Please design the blank for the name label of a small servo. It lies in a flat recess on the roof, 16.2 x 10.7 mm and 0.45 deep with square corners, and is stuck down by hand as the last step of assembly. It must not touch the recess's edges even when placed a little askew, and it must lie below the rim so that fingers and tools do not catch it. It sees oil, damp air and 0 to 55 °C, and carries no load. We need 300,000 a year.

Paper would soak up oil and damp, so this is self-adhesive polyester film, 0.1 mm thick, die cut from the strip. It lies 0.35 mm below the recess's rim, where a passing thumb does not catch its edge.

At 14.6 x 9.0 mm it leaves 0.8 mm at each end and 0.85 mm along each side. A label turned by a degree or two still clears the edges, and no jig is needed to place it. The corners have a radius of 0.5 mm, because a sharp corner of film is the first place to lift. A plain outline keeps the steel-rule die simple.

CAD program (build123d, mm):

```python
"""Label."""

from build123d import *

LABEL_W, LABEL_L, LABEL_T, LABEL_R = 14.6, 9.0, 0.1, 0.5

with BuildPart() as label:
    with BuildSketch():
        RectangleRounded(LABEL_W, LABEL_L, LABEL_R)
    extrude(amount=LABEL_T)

result = label.part
```
